We need the top member that joins a cassette's two side plates and carries its folding handle. Take the datum at mid-span, level with the front plate screws: x back, y sideways, z up.

The plates' inner faces must stand at y ±184.2. Their M5 screws enter 12.5 mm at x 0 and 62, z 0. The handle turns about x 48, z 0, in two bushes pushed in from outside at y ±133; each is 7 mm across and 4 mm long behind an 11 mm flange. Its 8 mm arms run forward at y ±152 to a grip 16 mm wide, 12 mm high and 266 mm long, which lies at x 0 when folded. Gloved fingers must get behind it. Tags need two 2.5 mm holes through the front wall and two through the rear, at y ±49, z 0.

A cover lies below, at z −11.5, and another cassette may stand at z +7. Lifting puts 135 N on each bush. 1,500 a year, in cleanroom air.

A tray with lengthwise ribs has one constant section, so I extrude it in 6063-T6, saw it, and mill both ends to 368.4 mm; that length sets the plates' spacing. It is anodised after tapping and reaming.

The section is 114 × 14 mm with a 2 mm floor and 3 mm walls, and fits between cover and stacking plane. The grip rests on the floor. Milling removes the front rib except for its end pads, and clears both ribs where the arms pass. The rear rib is 26 mm wide, to hold the bushes as well as the screw line, and leaves 34 mm behind the grip for fingers.

Four pads, 12 mm wide and 16.2 mm long, give the screws 2.5 diameters of thread. Beyond the rib's ends, floor and walls carry 135 N × 51 mm = 6.9 N·m. That is about 28 MPa with the rear wall taking 65%, well below yield. Four 2.5 mm holes cross the outer walls.

The part in FreeCAD (millimetres):

```python
"""Bridge. The origin lies midway between the front and rear screws, at x 31 from the brief's datum; y and z agree.

BRIDGE_X, PORT_X and HINGE_X count from the cassette's front edge, BRIDGE_Z and PORT_Z from its foot.
"""

import FreeCAD as App
import Part
from FreeCAD import Vector

WIDTH = 394.4
PLATE_T = 13
INNER = WIDTH / 2 - PLATE_T
HANDS = 1, -1
EDGE_R = 0.5  # extruded corners
M5 = 5
BRIDGE_X, BRIDGE_W = 191, 114
BRIDGE_Z, BRIDGE_H, BRIDGE_FLOOR, BRIDGE_WALL = 177.5, 14, 2, 3
RIB_SPAN, RIB_W = 62, 12
PORT_Z = 185.5  # the screws enter pads at the ends of the ribs
PORT_X = (BRIDGE_X - RIB_SPAN / 2, BRIDGE_X + RIB_SPAN / 2)
RIB_END, PAD_START = 133, 168
TAG_SPAN, TAG_D = 98, 2.5
HINGE_X = 208  # over the centre of mass of the full cassette
BUSH_D = 7
BUSH_HOLE_L = 8
GRIP_W = 16


def bridge_section():
    """A tray with two ribs, about the height of their screws."""
    bottom = BRIDGE_Z - PORT_Z
    floor = bottom + BRIDGE_FLOOR
    top = bottom + BRIDGE_H
    side = BRIDGE_W / 2
    wall = side - BRIDGE_WALL
    rib_in, rib_out = (RIB_SPAN - RIB_W) / 2, (RIB_SPAN + RIB_W) / 2
    # the rear rib is widened forward to take the hinge
    rear_in = RIB_SPAN / 2 - (PORT_X[1] - HINGE_X + RIB_W / 2)
    points = [
        (-side, bottom), (side, bottom), (side, top), (wall, top), (wall, floor),
        (rib_out, floor), (rib_out, top), (rear_in, top), (rear_in, floor),
        (-rib_in, floor), (-rib_in, top), (-rib_out, top), (-rib_out, floor),
        (-wall, floor), (-wall, top), (-side, top),
    ]
    points.append(points[0])
    return Part.Face(Part.makePolygon([Vector(x, -INNER, z) for x, z in points]))


def centred_box(x, y, length, width):
    """A box that stands on the floor of the tray, centred on x and y."""
    corner = Vector(x - length / 2, y - width / 2, BRIDGE_Z + BRIDGE_FLOOR - PORT_Z)
    return Part.makeBox(length, width, BRIDGE_H, corner)


bridge = bridge_section().extrude(Vector(0, 2 * INNER, 0))
long_edges = [e for e in bridge.Edges if abs(e.Length - 2 * INNER) < 1e-4]
bridge = bridge.makeFillet(EDGE_R, long_edges)

# The ribs are cut away for the grip, for the arms, and between the pads for the hinge's drill
gaps = [centred_box(-RIB_SPAN / 2, 0, GRIP_W, 2 * PAD_START)]
for hand in HANDS:
    gaps.append(centred_box(0, hand * (RIB_END + PAD_START) / 2, RIB_SPAN + GRIP_W, PAD_START - RIB_END))
    gaps.append(centred_box(0, hand * (PAD_START + INNER) / 2, RIB_SPAN - RIB_W, INNER - PAD_START))
bridge = bridge.cut(gaps[0].multiFuse(gaps[1:]).removeSplitter()).removeSplitter()

holes = []
for hand in HANDS:
    holes.append(Part.makeCylinder(BUSH_D / 2, BUSH_HOLE_L,
                                   Vector(HINGE_X - BRIDGE_X, hand * RIB_END, 0), Vector(0, -hand, 0)))
    for end in (-1, 1):
        holes.append(Part.makeCylinder(M5 / 2, INNER - PAD_START,
                                       Vector(end * RIB_SPAN / 2, hand * PAD_START, 0), Vector(0, hand, 0)))
        holes.append(Part.makeCylinder(TAG_D / 2, BRIDGE_WALL,
                                       Vector(end * (BRIDGE_W / 2 - BRIDGE_WALL), hand * TAG_SPAN / 2, 0),
                                       Vector(end, 0, 0)))
bridge = bridge.cut(holes).removeSplitter()

result = bridge
Part.show(result)
```
